Needed: a housing that carries the shaft of an overhung vehicle wheel on its swinging plate, and joins the plate to the motor's mount.

Datum is the plate's inner face, on the wheel's axis; outward is toward the wheel.
- Plate: 10 mm thick, 54 mm hole, four 5.5 mm holes on a 78 mm circle.
- Two ball bearings, 42 mm outside and 12 mm wide, form a pack 52 mm long on the shaft. Its outer end lies 13 mm outward.
- The shaft goes in from the wheel's side, with its bearings and a 32 mm nut at the inner end already fitted.
- Motor mount: face 8 mm inward, 88 mm across, 62 mm bore, four M5 threads on the 78 mm circle.
- The wheel's hub turns 25 mm outward.
- Wheel load 430 N, acting 61 mm outward, doubled over bumps; 158 N along the shaft.
- 40 a year.

Wheel, plate and motor must share one axis, so I want every seat on one round part. It is turned from 6061-T6 bar, with the 42 mm bearing bore cut through in one go for both bearings.

The bore ends at a 37 mm lip, 39 mm inward. The lip stops the bearing pack but lets the 32 mm nut through, so the finished shaft slides in from outside. A circlip in a 44.5 mm groove closes the other end, and the 158 N along the shaft passes through lip or clip.

The outer bearing presses with 430 x 94/40 = 1.0 kN standing. A 6 mm wall round the bearings carries that easily; at the groove 4.7 mm remain, and the nose runs 4 mm past it to back up the clip. It ends 6 mm short of the hub.

An 88 mm flange, 8 mm thick, lies between plate and mount, and the same four screws clamp all three. A 54 mm nose centres it in the plate, and a 62 mm register, 6 mm long, centres the mount.

The part in CadQuery (millimetres):

```python
"""Bearing housing."""

import math
import cadquery as cq

FIT = 0.06  # play of a slip or running fit, off the shaft
LEAD = 0.5  # lead-in chamfer
M5_CLEAR = 5.5
BEARING_D = 42
BEARING_W = 12
BEARING_PITCH = 40
BORE_CLIP = (44.5, 1.85, 1.75)  # DIN 472 42 x 1.75: groove diameter and width, thickness
HOUSING_D, HOUSING_NOSE, HOUSING_BACK, HOUSING_LIP = 54, 19, 42, 37
FLANGE_D, FLANGE_T, FLANGE_PCD, REGISTER_H = 88, 8, 78, 6
BEARING_FRONT = 13  # from the carrier plate to the outer bearing's outer face
BEARING_SPAN = BEARING_PITCH + BEARING_W
MOUNT_BORE = 62


def half_section(*points):
    """The (radius, z) outline of a round piece."""
    return cq.Workplane("XZ").polyline(points).close()


def stepped(*steps):
    """Outline of a shaft's end, from the tip inward. Each step is (diameter, z of its outer end, z of its inner end), and starts with a lead-in."""
    points = []
    for diameter, start, end in steps:
        points += [(diameter / 2 - LEAD, start), (diameter / 2, start + math.copysign(LEAD, end - start)), (diameter / 2, end)]
    return points


def groove(diameter, start, width, outside):
    return (
        half_section((diameter / 2, start), (outside / 2, start), (outside / 2, start + width), (diameter / 2, start + width))
        .revolve(360, (0, 0, 0), (0, 1, 0))
    )


BEARING_FLOOR = BEARING_FRONT - BEARING_SPAN
HOUSING_FRONT = stepped((HOUSING_D - FIT, HOUSING_NOSE, 0), (FLANGE_D, 0, -FLANGE_T))
HOUSING_REAR = stepped((HOUSING_D, -HOUSING_BACK, -FLANGE_T - REGISTER_H), (MOUNT_BORE - FIT, -FLANGE_T - REGISTER_H, -FLANGE_T))
HOUSING_BORE = [(BEARING_D / 2 + 1, HOUSING_NOSE), (BEARING_D / 2, HOUSING_NOSE - 1), (BEARING_D / 2, BEARING_FLOOR), (HOUSING_LIP / 2, BEARING_FLOOR), (HOUSING_LIP / 2, -HOUSING_BACK)]

result = (
    half_section(*HOUSING_FRONT, *reversed(HOUSING_REAR), *reversed(HOUSING_BORE))
    .revolve(360, (0, 0, 0), (0, 1, 0))
    .cut(groove(HOUSING_LIP, BEARING_FRONT, BORE_CLIP[1], BORE_CLIP[0]))
    .copyWorkplane(cq.Workplane("XY"))
    .polarArray(FLANGE_PCD / 2, 45, 360, 4)
    .hole(M5_CLEAR)
)
```
